- Armature of a 50 Hz contactor: the coil draws it 6 mm, and it pulls the contact carrier along.
- Datum: its back, which rests against a plastic deck when the coil is off; z toward the fixed core, y along the core, in mm.
- Fixed core: pole faces at z = 36, but the centre one at 36.1, a gap against residual magnetism; all are 20 deep in x. The centre pole spans y = ±7, the outer ones 18 to 26 each side. Peak flux is 0.36 mWb through the centre.
- Coil former: top at z = 27, 35.4 wide in y, with a 20.4 x 14.4 bore that guides the centre pole.
- Return spring: 30 outside, 27 inside, between the former and the armature. It needs 17 of length open and 11 closed.
- Carrier: two cheeks, 20.2 apart in x, with 3.1 holes at y = 0, z = 5 for a 3 mm spring pin. The pin must stay tight in the armature and carries 42 N.
- The outer poles must both seat, at every closing.
- 6,000 a year.

The flux alternates, so the armature is laminated: forty 0.5 mm sheets of electrical steel, stamped and interlocked into a 20 mm stack. Grinding brings the three pole faces into one plane.

The E is 52 mm long and 30 high, which leaves the 6 mm stroke in front of the fixed poles. Its legs are 20 mm long. When closed, the coil former fills 9 of that and the compressed spring the other 11. The spring fits round the centre leg, whose corners reach 12.2 mm from the axis, inside its 13.5 mm radius.

A 3 mm hole for the pin runs through the middle of the yoke. The yoke is 10 mm deep, so 7 mm of steel remain beside the hole. That is half the width of the 14 mm centre leg, and each side of the yoke carries half of the flux.

One pin on the centre line is enough for 42 N. The core must also be free to tilt slightly until both outer poles seat, and the carrier's 3.1 holes don't allow for that: a 3 mm spring pin is 3.3 to 3.5 across when free, so its ends spring out and take up the play. The carrier's holes must be opened to 3.6 before the parts are made; the carrier may then lag the core by up to 0.3 mm. The core's own hole stays at 3 mm, which keeps the pin tight.

CAD program (build123d, mm):

```python
"""Moving core."""

from build123d import *

CORE_L = 52
STACK = 20
TONGUE = 14
LEG = 8
MOVING_YOKE = 10
MOVING_LEGS = 20
ON = (Align.CENTER, Align.CENTER, Align.MIN)
CUT = Mode.SUBTRACT


def make_e_core(yoke, legs):
    with BuildPart() as core:
        with BuildSketch(Plane.YZ):
            Rectangle(CORE_L, yoke + legs, align=ON[1:])
            with Locations((0, yoke)), GridLocations((CORE_L + TONGUE) / 2 - LEG, 0, 2, 1):
                Rectangle((CORE_L - TONGUE) / 2 - LEG, legs, align=ON[1:], mode=CUT)
        extrude(amount=STACK / 2, both=True)
    return core.part


with BuildPart() as core:
    add(make_e_core(MOVING_YOKE, MOVING_LEGS))
    with Locations(Pos(0, 0, MOVING_YOKE / 2) * Rot(Y=90)):
        Hole(3 / 2)

result = core.part
```
